Ahead of the rudder stands a fixed hollow post that ties a gondola's tail to the hull and smooths the flow onto the blade. You have its outer shell, for four boats a year.

Distances are ahead of the rudder's axis, heights from the gondola's underside. The post stands between a heel plate with its top at z 52 and a palm with its underside at z 1,878. A 10 mm plate, 92 mm wide, closes its back, with the aft face at 60 mm. The blade's round nose has a radius of 53 mm about the axis. Three M12 screws come up through the heel at 95, 185 and 275 mm into a block that will be cut to fit your inside.

The rudder's lower bearing, at z 32, pushes sideways with 5 kN. Sea water all round, up to 14 knots.

I split the shell on the centre plane. Each half is then an open, constant section that a press brake can bend in small steps, and with square ends one piece turned over serves both sides. They meet in a weld along the nose. The plate curves hardest right at that edge, where a die has nothing to bear on, so each blank needs 40 mm of flat margin beyond it, trimmed off after bending.

The half is 270 mm long in the flow and 52 mm deep, so the post is 104 mm wide, just under the blade's 106. The nose starts at about 15 mm radius and runs into a flat flank 90 mm long. That flank laps the back plate and gives it a straight weld.

The wall is 6 mm 5052-H32. The model's inner curve thins it to just over 5 mm beside the nose; bent plate keeps its 6 mm there, so form it to the outer curve. If the post alone had to carry the 5 kN, its head would see 5 x 1.85 = 9.2 kN m and about 73 MPa with the back plate's help. Welded 5052 yields near 80, so that is the limit; the gondola takes its share in practice. Each half is 1,826 mm long, to fill the space between heel and palm.

The model, in FreeCAD:

```python
"""Post skin, the starboard half. x runs aft from the boat's stem, with the rudder's axis at x = 12280; z = 0 is at half the post's length, 965 above the gondola's underside."""

import FreeCAD as App
import Part
from FreeCAD import Vector

PAD_FOOT = 1918
POST_NOSE, POST_TAIL, POST_HALF, HEEL_TOP = 11950, 12220, 52, 52
POST_WALL = 6
POST_END = 40
POST_LONG = PAD_FOOT - POST_END - HEEL_TOP


def foil(grow=0):
    """Poles of the nose curve of the post's half section."""
    nose, tail, half = POST_NOSE - grow, POST_NOSE + 900, POST_HALF + grow
    top = nose + 0.2 * (tail - nose)
    return [Vector(nose, 0, 0), Vector(nose, 0.55 * half, 0),
            Vector(top - 0.55 * (top - nose), half, 0), Vector(top, half, 0)]


def bezier(poles):
    curve = Part.BezierCurve()
    curve.setPoles(poles)
    return curve.toShape()


def post_section():
    """The starboard half of the skin's section, open at the tail."""
    outer, inner = foil(), foil(-POST_WALL)
    outer_tail = Vector(POST_TAIL, POST_HALF, 0)
    inner_tail = Vector(POST_TAIL, POST_HALF - POST_WALL, 0)
    return Part.Face(Part.Wire([
        bezier(outer),
        Part.makeLine(outer[-1], outer_tail),
        Part.makeLine(outer_tail, inner_tail),
        Part.makeLine(inner_tail, inner[-1]),
        bezier(inner),
        Part.makeLine(inner[0], outer[0]),
    ]))


section = post_section()
upper = section.extrude(Vector(0, 0, POST_LONG / 2))
lower = section.extrude(Vector(0, 0, -POST_LONG / 2))
skin = upper.fuse(lower).removeSplitter()

result = skin
Part.show(result)
```
